Two of these, joined at the optical plane, couple an MPO trunk to a fibre cassette. Datum: that plane and the port's axis.

**Plug (IEC 61754-7):** body 8.44 x 4.95; key 2.45 wide, 0.75 high. Side ridges, 9.54 across and 2.8 high, end at 8.3. Its sliding sleeve, 12.4 x 7.7, starts at 9.1, with side ears 2.4 high from 8.1. Inside, it clears 11.1 across; it retracts 2.4.

**Seat, open above:** pocket 17.2 wide, 2.4 long, walls up to axis height with a gap 14.8 wide. Floor 4.8 below the axis. End notch 13.05 wide, its wall from 8.3 to 10.3. Barbs 5.4 each side of the plane reach in to 6.5, undersides 2.85 up, rising outward at 15 degrees.

The halves meet with keys opposed. Pull is 40 N plus 8 N of spring, push 50 N. Humidity to 85%, 500 matings. 100,000 a year.

The arms that hold the plug must flex, yet keep their catch distance in damp air. I choose PBT-GF30 V0, moulded along the port.

A 45 degree funnel leads into a guide 7.7 long, 0.1 clear a side, which aligns the plug before its pins meet. A keyway admits it one way up.

Each arm is 2 mm high and 0.65 thick at its tip, and is free from 1.1 mm out. Its hook reaches 0.4 mm behind the ridge and passes it with as much bend: 1.5 x 0.75 x 0.4 / 7.2² = 0.87% strain. PBT-GF30 flexed for 500 matings is kept to about 0.9%; a hook that reached in 0.1 mm further would strain the arm 1.1%. Before the mould is cut, the arms must be cycled 500 times. The tip slopes 30 degrees, so the sleeve can drive the hook in and slide over it. At 48 N each arm carries 24 N on 1.3 mm², about 19 MPa; the hook's offset adds bending, so this needs a pull test.

Cheeks 7.3 out, with edges sloped like the barbs, hold the adapter down. A flange 17 x 6.4 takes push and pull in the pocket. Two studs and two holes let equal halves weld with their keys opposed.

The part in FreeCAD (millimetres):

```python
"""MPO adapter half. One MPO port, IEC 61754-7. Two of them are welded key up to key down, for type A polarity."""

import FreeCAD as App
import Part
from FreeCAD import Vector
from math import cos, radians, tan

WALL, DRAFT, RIB_DRAFT = 1.5, 1, 0.5
PLAY = 0.1
GAP = 0.2
BARB_SLOPE = 15
LC_CORNER = 0.4
ADAPTER_W = 12.85
FLANGE_T = 1.1
STUD_D = 1.2
STUD_L = 1.1
SHEAR = 0.2
PILOT_D, PILOT_L, WELL_L = 1.25, 0.4, 1.6  # their holes
MPO_NECK = 8.44
MPO_RIDGE = 9.54
MPO_H = 4.95
MPO_CATCH = 8.3
KEY_W, KEY_H, SLEEVE_W, SLEEVE_H = 2.45, 0.75, 12.4, 7.7
MPO_ADAPTER_H = 9.6
MPO_HALF = 10.3
MPO_FLANGE_W = 17
MPO_FLANGE_H = 6.4
CLAW_T = 0.65
CLAW_H = 2
CLAW_L = 1.8
CLAW_BITE = 0.4  # reach of a hook behind the ridge, and the arm's bend as it passes
CLAW_SLOT = 3.2
CATCH_SLOPE = 0.15
TIP_SLOPE = 30
CHEEK_X, CHEEK_H, CHEEK_L, MPO_STUD = 7.3, 5.6, 7.9, (5.1, 3.4)
GUIDE_L = 7.7
MOUTH_W = 11.2
SLEEVE_Z = 9.1
MPO_MOUTH = SLEEVE_Z - GAP
CLAW_X = (MPO_RIDGE + PLAY) / 2


def lean(length, angle=DRAFT):
    return length * tan(radians(angle))


def polygon(points):
    return Part.makePolygon(points + points[:1])


def rectangle(width, height, z):
    x, y = width / 2, height / 2
    return polygon([Vector(-x, -y, z), Vector(x, -y, z), Vector(x, y, z), Vector(-x, y, z)])


def box(width, height, length, z=0):
    """A box centred on the z axis, that stands on the given z."""
    return Part.makeBox(width, height, length, Vector(-width / 2, -height / 2, z))


def flare(width, height, length, angle=RIB_DRAFT):
    """A rectangular prism that widens away from z = 0, downwards if its length is negative. A negative angle narrows it."""
    spread = 2 * lean(abs(length), angle)
    return Part.makeLoft([rectangle(width, height, 0), rectangle(width + spread, height + spread, length)], True, True)


def mirrored(shape):
    return shape.mirror(Vector(0, 0, 0), Vector(1, 0, 0))


def cheek_section(z):
    inset = lean(z, RIB_DRAFT)
    inner, outer = CHEEK_X - WALL + inset, CHEEK_X - inset
    edge = CHEEK_H / 2 - inset / cos(radians(BARB_SLOPE))
    waist, brim = edge - lean(CHEEK_X - inner, BARB_SLOPE), edge - lean(CHEEK_X - outer, BARB_SLOPE)
    return polygon([Vector(inner, -waist, z), Vector(outer, -brim, z), Vector(outer, brim, z), Vector(inner, waist, z)])


def mpo_shell():
    """The outside of an MPO adapter half: a cheek each side, whose edges slope back to take the seat's barbs."""
    cheek = Part.makeLoft([cheek_section(0), cheek_section(CHEEK_L)], True, True)
    return flare(ADAPTER_W, MPO_ADAPTER_H, MPO_HALF, -RIB_DRAFT).fuse(cheek).fuse(mirrored(cheek))


def weld_stud():
    chamfer = SHEAR / 2
    down = Vector(0, 0, -1)
    shank = Part.makeCylinder(STUD_D / 2, STUD_L - chamfer, Vector(0, 0, 0), down)
    end = Part.makeCone(STUD_D / 2, STUD_D / 2 - chamfer, chamfer, Vector(0, 0, chamfer - STUD_L), down)
    return shank.fuse(end)


def weld_hole():
    """Its mouth locates the other half's stud, its bore welds it in shear, and its bottom takes the melt."""
    bore = Part.makeCylinder((STUD_D - SHEAR) / 2, WELL_L)
    return Part.makeCylinder(PILOT_D / 2, PILOT_L).fuse(bore)


def mpo_guide():
    """The bore of an MPO port, IEC 61754-7, with its keyway and the way to the backs of the claws' hooks."""
    key_top = MPO_H / 2 + KEY_H + PLAY
    bore = flare(MPO_NECK + 2 * PLAY, MPO_H + 2 * PLAY, -MPO_HALF).translated(Vector(0, 0, GUIDE_L))
    hooks = flare(2 * CLAW_X, CLAW_H, -MPO_HALF).translated(Vector(0, 0, GUIDE_L))
    keyway = flare(KEY_W + 2 * PLAY, key_top, -MPO_HALF).translated(Vector(0, key_top / 2, MPO_MOUTH))
    return bore.fuse(hooks).fuse(keyway)


def mpo_claws():
    """Spread, their tips push the sleeve back; the sleeve then bears on the tips' slopes, shuts the claws and slides over them."""
    tip, hook, root = MPO_CATCH + CLAW_L, MPO_RIDGE / 2 - CLAW_BITE, CLAW_X + lean(MPO_CATCH, RIB_DRAFT)
    # The catch face stays parallel to the back of the ridge
    catch = MPO_CATCH - CATCH_SLOPE + 4 * CATCH_SLOPE * (CLAW_X - hook) / (MPO_RIDGE - MPO_NECK)
    outline = [(root, 0), (root + CLAW_T + PLAY, 0), (CLAW_X + CLAW_T, tip - lean(CLAW_T, TIP_SLOPE)), (CLAW_X, tip),
               (hook, SLEEVE_Z), (hook, catch), (CLAW_X, MPO_CATCH - CATCH_SLOPE)]
    profile = Part.Face(polygon([Vector(x, -CLAW_H, z) for x, z in outline]))
    claw = profile.extrude(Vector(0, 2 * CLAW_H, 0)).common(flare(ADAPTER_W, CLAW_H, MPO_HALF, -RIB_DRAFT))
    return claw.fuse(mirrored(claw))


stud_x, stud_y = MPO_STUD
half = mpo_shell().fuse(box(MPO_FLANGE_W, MPO_FLANGE_H, FLANGE_T))

# Guide, the funnel before it, and the mouth that takes the sleeve
funnel = flare(MPO_NECK + 2 * PLAY, MPO_H + 2 * PLAY, MPO_MOUTH - GUIDE_L, 45)
half = (
    half.cut(mpo_guide())
    .cut(funnel.translated(Vector(0, 0, GUIDE_L)))
    .cut(box(MOUTH_W, SLEEVE_H + 2 * PLAY, MPO_HALF, MPO_MOUTH))
    .cut(box(ADAPTER_W, SLEEVE_H - LC_CORNER, MPO_HALF, MPO_MOUTH))
)

# Room for the claws to spread within the cheeks, open beyond them for the sleeve's ears
half = (
    half.cut(flare(SLEEVE_W, CLAW_SLOT, MPO_HALF).translated(Vector(0, 0, FLANGE_T)))
    .cut(flare(MPO_FLANGE_W, CLAW_SLOT + GAP, MPO_HALF).translated(Vector(0, 0, CHEEK_L)))
    .fuse(mpo_claws())
)

for x in (-stud_x, stud_x):
    half = half.fuse(weld_stud().translated(Vector(x, stud_y, 0))).cut(weld_hole().translated(Vector(x, -stud_y, 0)))

result = half.removeSplitter()
Part.show(result)
```
